Closes the free end of a scrubbing roller's tube and holds the bearing there.

- Datum: the tube's end. Tube 30 outside, 26 bore, aluminium.
- Bearing 22 x 7, sealed; its outer face must stand 2 outside the tube's end.
- A fixed pin, 8 in diameter, enters the bearing from outside and reaches 10 into the tube. A collar of 11 on it touches the bearing's inner ring.
- A flat plate stands 4 outside the tube's end.
- The brush sleeve, 30.1 in bore, slides onto the tube over this part and ends 3 outside the tube's end.
- A 3 mm cross pin goes through the tube 17 from its end.
- About 35 N across the bearing at 1,000 rpm, in water and detergent.
- The bearing is pulled off its pin each time the roller is cleaned.
- 2,000 a year.

Acetal doesn't corrode against the aluminium tube, holds a bearing by a light press and turns quickly. At 2,000 a year a bar lathe does it without a mould, and bores the seat truer than moulding would.

The body is 25.75 mm, so it slides into the drawn tube with 0.25 to spare. A 30 mm flange, 2 thick, stops against the tube's end and leaves 2 mm to the plate.

The bearing seat is 21.92 mm and 7 deep, a press of 0.08, with a short lead-in. The wall round it is 1.9 mm, and the tube backs it. Behind the seat the bore drops to 18, which stops the outer ring; the collar on the fixed pin holds the bearing from the other side.

The cross hole lies 19 mm from the outer face, well behind the bearing. The pin through it carries the bearing's drag and end pull, so the fit in the tube needn't be tight. The 24 mm length leaves 3.5 mm beyond that hole.

The model, in CadQuery:

```python
"""Idle plug. Its outer face lies on z = 0, 2 outside the tube's end; z runs into the tube."""

import cadquery as cq

PRESS = 0.08  # interference of a seat in plastic
CORE_D = 30
CORE_WALL = 2
PLUG_L = 24
CROSS_PIN = 19

PLUG_D = CORE_D - 2 * CORE_WALL - 0.25  # slides into the drawn tube, and is pinned there
PLUG_OUTSIDE = [(CORE_D - 1, 0), (CORE_D, 0.5), (CORE_D, 2), (PLUG_D, 2), (PLUG_D, PLUG_L - 1), (PLUG_D - 2, PLUG_L)]
IDLE_BORE = [(22.8, 0), (22 - PRESS, 0.4), (22 - PRESS, 7), (18, 7), (18, PLUG_L)]  # seat of a 608 bearing

plug = (
    cq.Workplane("XZ")
    .polyline([(d / 2, z) for d, z in PLUG_OUTSIDE + IDLE_BORE[::-1]])
    .close()
    .revolve(360, (0, 0), (0, 1))
)
plug = plug.cut(cq.Workplane("XZ", origin=(0, 0, CROSS_PIN)).circle(3 / 2).extrude(CORE_D / 2, both=True))

result = plug
```
